- Job: in the base of a sack-handling robot, keep the grease of a hollow reducer away from the cables that rise through its middle.
- Datum: the underside of the base's deck, heights counted upward. The tube stands still with the base and goes in from below.
- Base: a 60 mm bore through the deck, with a seat for a 60 × 2 mm O-ring round its lower mouth. Screw heads leave a clear circle of 166 mm under the deck.
- Turning round the tube: gear and reducer input, bore 64 mm.
- Lip seal 60 × 75 × 8 mm at 189 to 197 mm. It turns with the robot at up to 125°/s.
- Turning inside the tube: a plastic liner, 50 mm outside, whose wider head begins at 209 mm.
- Grease outside, dry cables inside.
- 300 a year.

The tube has to fit between a 50 mm liner and a 64 mm gear bore, both turning. An outside of 59.96 mm and a bore of 52 mm leave 1 mm to the liner, 2 mm to the gear and a 4 mm wall.

It is turned from hollow bar in 420 stainless, because the seal's lip needs a hard track and this steel hardens. Only the band from 6 to 24 mm below the top end is induction-hardened and ground; that covers the seal with a few millimetres to spare each way.

The tube is pushed up through the seal from below, so its end has a cone, 2 mm deep over 5.5 mm, that opens the lip without cutting it. It ends at 207 mm, 2 mm short of the liner's head.

A flange 90 mm across and 5 mm thick closes on the O-ring, with four M4 screws on a 76 mm circle. The bore is chamfered at both ends.

CAD program (CadQuery, mm):

```python
"""J1 cable tube."""

import cadquery as cq

PILOT_PLAY = 0.04
CLEARANCE = {3: 3.4, 4: 4.5, 5: 5.5, 6: 6.6, 8: 9, 10: 11, 12: 13.5, 16: 17.5, 20: 22}

TUBE = (60, 52, 90, 76)  # outside, inside, flange, screw circle
TUBE_FLANGE, TUBE_SCREW = 5, 4
TUBE_LEAD = (2, 5.5)  # the cone that opens the seal's lip: across, along
DECK_Z = 104
LINER_Z = (95, 326)
LINER_HEAD = (66, 13)
TUBE_L = LINER_Z[1] - LINER_HEAD[1] - 2 - DECK_Z


def tube_profile():
    """Keeps a hollow reducer's grease from the harness"""
    r, bore, flange, end = (TUBE[0] - PILOT_PLAY) / 2, TUBE[1] / 2, TUBE[2] / 2, TUBE_L
    track = [(r, 0), (r, end - TUBE_LEAD[1])]
    return [(bore + 1, -TUBE_FLANGE), (flange, -TUBE_FLANGE), (flange, 0), *track, (r - TUBE_LEAD[0], end), (bore + 0.7, end), (bore, end - 0.7), (bore, 1 - TUBE_FLANGE)]


profile = tube_profile()
piece = cq.Workplane("XZ").polyline(profile).close().revolve(360, (0, 0, 0), (0, 1, 0))

# screw holes
cuts = (
    cq.Workplane("XY")
    .workplane(offset=-TUBE_FLANGE)
    .polarArray(TUBE[3] / 2, 45, 360, 4)
    .circle(CLEARANCE[TUBE_SCREW] / 2)
    .extrude(TUBE_FLANGE)
)

result = piece.cut(cuts)
```
